Design the moving half of the end stop of a robot that swings ±175°. It sits in a pocket under the turning iron turret, 42.2 mm radially by 84.2 mm across and 16 mm deep, with 8.5 mm corners, centred 199 mm from the swing axis. The pocket's floor has two M10 threads, 28 mm to each side of the middle. The opposing steel tooth stands at 180°, from radius 178 to 220 mm, with radial flanks 2° to each side; its top is 3 mm below the turret's underside, and the surface around it is 19 mm below. Contact must come at 176° either way, with 75 kN. Indoors; 300 a year.

The stop angle leaves 180 - 176 - 2 = 2° for each side of the dog's own tooth. Its flanks are radial too, so the two teeth meet face to face. It projects 17 mm, which gives 14 mm of overlap and 2 mm of clearance below.

At mid radius the tooth is 42 x 13.9 mm. The force acts 10 mm from its root: 750 N m on 1,353 mm³ is 554 MPa. Mild steel would bend, so the dog is milled from tempered 42CrMo4 bar.

Its plate is 42 x 84 x 16 mm and fills the pocket with 0.1 mm of play all round. The screw holes are 11 mm, looser than that, so the pocket wall takes the blow and the screws are not sheared. The force also tips the plate: 75 kN x 18 mm over 70 mm puts 19 kN on the far M10 screw, well within its strength. Both screw heads are sunk into the plate.

CAD program (build123d, mm):

```python
"""Swivel dog, as it hangs in the robot: z points up along the swing axis, and the turret's underside lies at z = 271."""

import math
from collections import namedtuple
from build123d import *

Cut = namedtuple("Cut", "kind frame d top bottom spots inner lead pitch", defaults=([(0, 0)], 0, 0, 0))
Bolts = namedtuple("Bolts", "size length seat face spots standard", defaults=([(0, 0)], "ISO4762"))


def oblong(x0, x1, y0, y1, radius=0):
    return [(x0, y0, radius), (x1, y0, radius), (x1, y1, radius), (x0, y1, radius)]


def shifted(frame, x=0, y=0, z=0, turn=0):
    return Plane(frame.location * Pos(x, y, z) * Rot(0, 0, turn))


def flipped(frame):
    return Plane(frame.origin, frame.x_dir, -frame.z_dir)


def cleared(bolts, frame=Plane.XY):
    return Cut("drill", frame, CLEARANCE[bolts.size], bolts.seat, bolts.face, bolts.spots)


def sunk(bolts, top, frame=Plane.XY):
    return Cut("spot", frame, COUNTERBORE[bolts.size], top, bolts.seat, bolts.spots)


def thread(cut):
    """Pitch and tap drill."""
    return (cut.pitch, cut.d - cut.pitch) if cut.pitch else (PITCH[cut.d], TAP_DRILL[cut.d])


UP = Plane.XY
PITCH = {3: 0.5, 4: 0.7, 5: 0.8, 6: 1, 8: 1.25, 10: 1.5, 12: 1.75, 16: 2}
TAP_DRILL = {3: 2.5, 4: 3.3, 5: 4.2, 6: 5, 8: 6.8, 10: 8.5, 12: 10.2, 16: 14}
CLEARANCE = {3: 3.4, 4: 4.5, 5: 5.5, 6: 6.6, 8: 9, 10: 11, 12: 13.5, 16: 17.5}
COUNTERBORE = {4: 8, 5: 10, 6: 11, 8: 14, 10: 17, 12: 20, 16: 26}
DRILL_POINT, JIG_DRILL_POINT = 140, 118
TURRET_FOOT = 271
TOOTH_R = (178, 220)
TOOTH_ANGLE = 2
DOG_HALF, DOG_TOP, DOG_TIP = 42, 287, 254
DOG_PLATE = oblong(*TOOTH_R, -DOG_HALF, DOG_HALF, 9)
DOG_BOLTS = Bolts(10, 25, 281, DOG_TOP, [(sum(TOOTH_R) / 2, y) for y in (-28, 28)])


def path(points):
    """A closed outline as (start, middle of the arc or None, end); a third number rounds that corner."""
    corners = []
    for before, here, after in zip([points[-1], *points], points, [*points[1:], points[0]]):
        at = Vector(here[:2])
        a, b = (Vector(before[:2]) - at).normalized(), (Vector(after[:2]) - at).normalized()
        if len(here) < 3 or not here[2]:
            corners.append((at, None, at))
            continue
        half = math.acos(a.dot(b)) / 2
        back = here[2] / math.tan(half)
        corners.append((at + a * back, at + (a + b).normalized() * (here[2] / math.sin(half) - here[2]), at + b * back))
    runs = [run for this, following in zip(corners, [*corners[1:], corners[0]]) for run in (this, (this[2], None, following[0]))]
    return [run for run in runs if (run[2] - run[0]).length > 1e-6]


def drawn(runs, plane=UP):
    with BuildSketch(plane) as face:
        with BuildLine() as line:
            add([Edge.make_line(a, b) if middle is None else Edge.make_three_point_arc(a, middle, b) for a, middle, b in runs])
        make_face()
    return face.sketch


def sketch(points, plane=UP):
    return drawn(path(points), plane)


def spin(points, frame=UP, mode=Mode.ADD):
    """Revolves an outline of (radius, z) about the frame's z."""
    return revolve(sketch(points, Plane(frame.origin, frame.x_dir, -frame.y_dir)), Axis(frame.origin, frame.z_dir), mode=mode)


def slab(points, frame, start, end, draft=0, edge=0, mode=Mode.ADD):
    """Extrudes an outline from start to end along the frame's z, with draft, and rounds its far edge."""
    way = frame.z_dir * math.copysign(1, end - start)
    plane, points = (frame.offset(start), points) if end > start else (flipped(frame.offset(start)), [(p[0], -p[1], *p[2:]) for p in points])
    with BuildPart() as lump:
        extrude(sketch(points, plane), abs(end - start), taper=draft)
        if edge:
            fillet(lump.faces().sort_by(Axis((0, 0, 0), way))[-1].edges(), edge)
    add(lump.part, mode=mode)


def cut_outline(cut):
    """(radius, depth) of what a round cut takes away."""
    r, depth, lead = cut.d / 2, abs(cut.top - cut.bottom), cut.lead
    if cut.kind in ("tap", "ream"):
        core, past = (thread(cut)[1] / 2, 2 * thread(cut)[0]) if cut.kind == "tap" else (r - 0.1, 1)
        return [(0, 0), (r, 0), (r, depth), (core, depth), (core, depth + past), (0, depth + past + core / math.tan(math.radians(DRILL_POINT / 2)))]
    if cut.kind == "ream jig":
        return [(0, 0), (r, 0), (r, depth), (r - 0.1, depth), (0, depth + (r - 0.1) / math.tan(math.radians(JIG_DRILL_POINT / 2)))]
    if cut.kind in ("spigot", "spigot sunk", "back face", "channel"):
        return [(cut.inner / 2 - lead, 0), (r, 0), (r, depth), (cut.inner / 2, depth), (cut.inner / 2, lead)]
    return [(0, 0), (r + lead, 0), (r, lead), (r, depth), (0, depth)]


def machine(cuts):
    """Faces, seats, pockets, slots, holes and threads."""
    tools = []
    for cut in cuts:
        if cut.kind in ("flat", "recess"):
            tools.append(extrude(sketch(cut.spots, cut.frame.offset(cut.bottom)), cut.top - cut.bottom, mode=Mode.PRIVATE))
            continue
        if cut.kind == "slot":
            with BuildSketch(cut.frame.offset(cut.bottom)) as slot:
                SlotCenterToCenter(math.dist(*cut.spots), cut.d)
            tools.append(extrude(slot.sketch, cut.top - cut.bottom, mode=Mode.PRIVATE))
            continue
        way = math.copysign(1, cut.top - cut.bottom)
        tool = spin([(r, cut.top - way * depth) for r, depth in dict.fromkeys(cut_outline(cut))], mode=Mode.PRIVATE)
        tools += [cut.frame.location * Pos(*spot) * tool for spot in cut.spots]
    add(tools, mode=Mode.SUBTRACT)


def flanks(angle, top, bottom, width):
    """What is cut away on both sides of a stop tooth that stands at this angle round the swing axis."""
    return [Cut("recess", shifted(UP, turn=angle + side * TOOTH_ANGLE), 0, top, bottom, oblong(TOOTH_R[0] - 14, TOOTH_R[1] + 14, *sorted((0, side * width)), 11)) for side in (1, -1)]


SWIVEL_DOG_CUTS = [*flanks(0, DOG_TIP, TURRET_FOOT, DOG_HALF), sunk(DOG_BOLTS, TURRET_FOOT), cleared(DOG_BOLTS)]

with BuildPart() as dog:
    slab(DOG_PLATE, UP, DOG_TIP, DOG_TOP)
    machine(SWIVEL_DOG_CUTS)

result = dog.part
```
